Straps over a shoe must pull it down on the footplate of an exoskeleton, and this part anchors them to the plate. The plate is 108 mm wide where the part sits, centred 90 mm ahead of the ankle axis. Heights count from its flat underside. Below it the sole leaves a gap 52 mm long and 2 mm deep, closed by a rubber sheet. On each side the part must offer a place to sew: outside, a 50 mm instep band that starts at height 23 and leans forward by 32 degrees; inside, a 38 mm heel band centred at height 35. At the ankle's peak of 92 N m the instep pulls each side up with at most 511 N. It lives near the floor, in dirt and wear; 40 a year.

Each side has to hold 511 N. Lugs on the plate would need screws and hard edges beside the shoe. A sling that passes under the plate needs neither: the straps pull it against the metal, and the glue only keeps it in place.

It is one length of webbing, 50 mm wide and 2 mm thick, so it fills the depth of the gap and leaves 1 mm before and behind. At 511 N the stress is 511 / (50 x 2) = 5 MPa. The rubber sheet keeps it off the floor.

Both ends turn up 1 mm clear of the plate's edges, with a mean radius of 3 mm, and reach height 53. That backs nearly the whole heel band, and leaves 30 mm above the start of the instep band for its seam. The cut length is about 217 mm. Corners are rounded by 4 mm so that they don't catch, and the ends are cut hot so that they don't fray.

The bends are drawn for a plate with rounded lower edges. So far these are square, and reach 0.24 mm into the webbing at the bends, where the pull would saw it on them. The plate's designer is therefore asked to round the 6 mm plate's lower edge by 2 mm on both sides, along the whole 52 mm of the gap, as the strap can lie 1 mm off its middle. The bends, with an inner radius of 2 mm, then pass clear round the edges. No strap is to be fitted to a plate whose edges are still square.

The part in OpenSCAD (millimetres):

```openscad
/*
Sole strap. A sling that is bonded under the plate, so that the foot's straps pull it against the plate.

Its x runs across the foot, and its y up from the floor, which lies 5 mm below the plate's underside.
*/

$fn = 96;

FOOT_W = 108;
SOLE_T = 5;
WEBBING_T = 2;
SOLE_STRAP_W = 50;
SOLE_STRAP_TOP = 58;

TAB_X = FOOT_W / 2 + 1 + WEBBING_T / 2;
bend = 3;  // radius of the strap's middle
corner = 4;
eps = 0.01;

// A filled U with its lower corners rounded about the centres of the bends.
module trough(r, top) {
    x = TAB_X - bend;
    hull() {
        for (side = [-1, 1])
            translate([side * x, SOLE_T - WEBBING_T / 2 + bend])
                circle(r);
        translate([-x - r, top - 1])
            square([2 * (x + r), 1]);
    }
}

// The section of the strap, which runs past its ends.
module band_section() {
    difference() {
        trough(bend + WEBBING_T / 2, SOLE_STRAP_TOP + 1);
        trough(bend - WEBBING_T / 2, SOLE_STRAP_TOP + 2);
    }
}

// The strap's outline from the side, with the corners of its ends rounded.
module side_outline() {
    hull() {
        translate([-SOLE_STRAP_W / 2, 0])
            square([SOLE_STRAP_W, 1]);
        for (side = [-1, 1])
            translate([side * (SOLE_STRAP_W / 2 - corner), SOLE_STRAP_TOP - corner])
                circle(corner);
    }
}

intersection() {
    linear_extrude(SOLE_STRAP_W + 2 * eps, center = true)
        band_section();
    rotate([0, -90, 0])
        linear_extrude(2 * TAB_X + 2 * WEBBING_T, center = true)
            side_outline();
}
```
